Design the drone's control flap, which must fit both wings; 300 a year. Datum: the outer end of the hinge axis; distances run inboard along it, in mm.

- At 320 is a rib with a 1.7 hole, 7 deep, on the axis.
- From 13 to 16 a lug comes from ahead, 3.6 in radius, with a 4 bore on the axis.
- The drive comes from the outer end: a hub of 8 diameter on the axis and, 15 behind it, a peg 4 across the arm and 3.4 along it, its two pushing ends rounded to a radius of 1.7. Both end at 8.6, with a 0.7 chamfer. The 2 thick arm that joins them has its inner face at 2.6.
- A web stands 6 ahead of the axis at the inner end and 7.4 at the outer.
- The wing's trailing edge lies 18 behind the axis at the inner end and 49 at the outer.
- The wing's skins end 2.5 ahead of the axis at the inner end and 4 at the outer. Their inner faces stand 2.4 and 6 above and below it there.
- The wing's tip, which carries the drive and comes off with it, begins at 0. Its face lies along the line of flight, 6.1° from square to the axis.

It swings 25° each way. The servo's peak torque is 0.9 N·m. It must come off when damaged. Keep it light.

One flap serves both wings if it is the same above and below its middle plane, so it has a round nose about the hinge and two flats that run to a 1.2 mm edge. The nose grows from 2.5 to 5.9 mm in radius, which clears the web and the edges of the skins.

It is printed in PA12, hollow over most of its length, with walls from 0.9 mm at the nose to 2 mm farther back, and a 4 mm hole in the outer end lets the powder out. The ends stay solid, where the loads enter. At 0.9 N·m the peg pushes with 60 N. Clear of the chamfers 4.6 mm of its length bears. Its end has a radius of 1.7 mm and the seat one of 2, so by Hertz's formula, with a modulus of 1700 MPa, they touch on a strip about 0.6 mm wide, at 27 MPa at most. PA12 stands about 45.

Printed holes are too rough for a drive without slack, so the seats for hub and peg are reamed. The inner end takes a 1.5 mm pin, 9 mm deep. Near the outer end a notch straddles the lug with 0.4 mm on each side, and a 2.2 mm screw goes in along the axis, through the outer cheek and a bush in the lug, and bites in the inner cheek. With the drive drawn off outward and that screw out, the flap comes off.

The model, in CadQuery:

```python
"""Elevon. The origin is the outer end of the hinge axis. x runs outward, square to the line of flight, y forward and z up.
HINGE_SWEEP turns x onto the hinge axis, where places inboard are negative."""

import math
import cadquery as cq

KINK_X, END_X = 985, 1318
KINK_EDGE, END_EDGE = -663, -732
TIP_Z = 221
ELEVON_X = 1006
HINGE_INNER, HINGE_OUTER = cq.Vector(ELEVON_X, -649.5, 259.6), cq.Vector(END_X + 2.5, -683.3, TIP_Z - 0.3)
HINGE_L = (HINGE_OUTER - HINGE_INNER).Length
HINGE_SWEEP = math.degrees(math.asin((HINGE_INNER.y - HINGE_OUTER.y) / HINGE_L))
INNER_X = -math.hypot(HINGE_OUTER.x - HINGE_INNER.x, HINGE_INNER.z - HINGE_OUTER.z)
INNER_Y = HINGE_INNER.y - HINGE_OUTER.y
ELEVON_NOSE = (2.5, 5.9)
ELEVON_EDGE = 1.2
COUPLING = (-8.6, -0.6)
COUPLING_D = 8
ARM_T = 2
PEG_Q = -15
PEG_D = 4
HINGE_PIN = (1.5, 16)
HINGE_PIN_OUT = 7
HINGE_SCREW = (-11, 2.2, 13)
LUG = (-16, -13)
LUG_R = 3.6
LUG_PLAY = 0.4
ELEVON_ROOT = 1.2 - HINGE_L


def mix(a, b, s):
    return a + (b - a) * s


def trailing_edge(x):
    """The wing's trailing edge at x from the aircraft's middle, outboard of the kink."""
    return mix(KINK_EDGE, END_EDGE, (x - KINK_X) / (END_X - KINK_X))


def elevon_section(x, inset=0.0):
    """The elevon's section at x: a round nose about the hinge, and two flats that run to the trailing edge."""
    s = 1 - x / INNER_X
    y, r = mix(INNER_Y, 0, s), mix(*ELEVON_NOSE, s) - inset
    edge = mix(trailing_edge(ELEVON_X), trailing_edge(HINGE_OUTER.x), s) - HINGE_OUTER.y
    tail, half = (mix(y, edge, 0.72 * s + 0.1), 0.45) if inset else (edge, ELEVON_EDGE / 2)
    lean = math.atan2(r - half, y - tail)
    flat_y, flat_z = y - r * math.sin(lean), r * math.cos(lean)
    return (
        cq.Workplane("YZ", origin=(x, 0, 0))
        .moveTo(flat_y, flat_z)
        .threePointArc((y + r, 0), (flat_y, -flat_z))
        .lineTo(tail, -half)
        .lineTo(tail, half)
        .close()
        .val()
    )


def loft(*sections):
    return cq.Workplane(obj=cq.Solid.makeLoft(list(sections), True))


def rod(s0, s1, d, q=0):
    return cq.Workplane("YZ", origin=(s0, q, 0)).circle(d / 2).extrude(s1 - s0)


def cone(s0, s1, d, d_end, q=0):
    """A cone that runs inboard from s0 to s1."""
    return cq.Workplane(obj=cq.Solid.makeCone(d / 2, d_end / 2, s0 - s1, cq.Vector(s0, q, 0), cq.Vector(-1, 0, 0)))


def bore(s0, s1, d, q=0, lead=0.4):
    """A hole with a lead-in at its mouth."""
    return [rod(s0, s1, d, q), cone(s0 + 0.1, s0 - lead, d + 2 * lead + 0.2, d, q)]


def coupling_arm(start, length, grow=0.0):
    """The coupling's arm, from hub to peg."""
    width = PEG_D + 1 + 2 * grow
    slot = cq.Workplane("YZ", origin=(start, PEG_Q / 2, 0)).slot2D(width - PEG_Q, width).extrude(length)
    return (
        rod(start, start + length, COUPLING_D + 2 * grow)
        .union(slot)
        .edges("|X")
        .filter(lambda e: -COUPLING_D < e.Center().y < 0)
        .fillet(3.5)
    )


root, floor = INNER_X + 1.2, COUPLING[0] - 0.4
face, (seat, d, length) = COUPLING[1] - ARM_T - 0.2, HINGE_SCREW

elevon = loft(elevon_section(root), elevon_section(-0.9))
elevon = elevon.cut(loft(elevon_section(root + 40, 0.9), elevon_section(seat - length - 2, 0.9)))

lug_slot = (
    cq.Workplane("XY")
    .box(LUG[1] - LUG[0] + 2 * LUG_PLAY, 10 + LUG_R + 0.6, 20, centered=False)
    .translate((LUG[0] - LUG_PLAY, -LUG_R - 0.6, -10))
)
hinge_cuts = [
    lug_slot,
    coupling_arm(face, 6, 0.5),
    *bore(face, floor, COUPLING_D, lead=0.3),
    *bore(face, floor, PEG_D, PEG_Q, 0.5),
    cone(floor, floor - 1.2, COUPLING_D, COUPLING_D / 2),
    rod(floor, seat, 2.1 * d),
    rod(seat, LUG[1], d + 0.1),
    rod(LUG[0], seat - length - 0.5, 1.7),
    rod(ELEVON_ROOT - 1, ELEVON_ROOT + HINGE_PIN[1] - HINGE_PIN_OUT, HINGE_PIN[0] + 0.1),
]
for tool in hinge_cuts:
    elevon = elevon.cut(tool.rotate((0, 0, 0), (0, 0, 1), -HINGE_SWEEP))

elevon = elevon.cut(rod(-32, 1, 4, -24))  # lets the powder out

result = elevon
```
